- The part links the top of a clock pendulum to its weight and lower yoke. Its length sets the clock's rate, so it should change little with room temperature.
- All depths are measured down from the pivot.
- Head: an M3 tapped hole that opens downward at 32 mm and is 6 mm deep.
- Rating weight: 20.5 mm high, threaded M3, its top normally at 78 mm. The owner turns it to move it 4 mm up or 3.5 mm down.
- Yoke: a 2 mm plate with an M3 thread, its top at 102 mm, locked by a 2.4 mm nut below.
- A fixed coil starts at 121 mm.
- Load: less than the pendulum's 1.1 N.
- Indoors, touched when the clock is regulated; 10,000 needed a year.

At 1.1 N the stress is negligible, so expansion picks the material. Ferritic stainless steel 430 grows about 10 millionths per °C, half as much as brass, and needs no coating.

Both ends and the weight take M3, so the rod is 3 mm drawn wire, cut to length and threaded, with no turning of the shank. It runs from 27 to 112 mm below the pivot, 85 mm in all. The top has 6 mm of thread, of which 5 mm sits in the head, secured with thread locker.

The lower thread is 39 mm long and starts at 73 mm. The weight's top can rise to 74 mm, so it never reaches the end of the thread. The same thread takes the yoke and its nut, and the rod's end stays 9 mm above the coil.

The model, in CadQuery:

```python
"""Rod."""

import cadquery as cq

M3 = 3
ROD_TOP = 27
ROD_FOOT = 112

result = (
    cq.Workplane("XY", origin=(0, 0, -ROD_FOOT))
    .circle(M3 / 2)
    .extrude(ROD_FOOT - ROD_TOP)
    .faces("<Z or >Z")
    .edges()
    .chamfer(0.3)
)
```
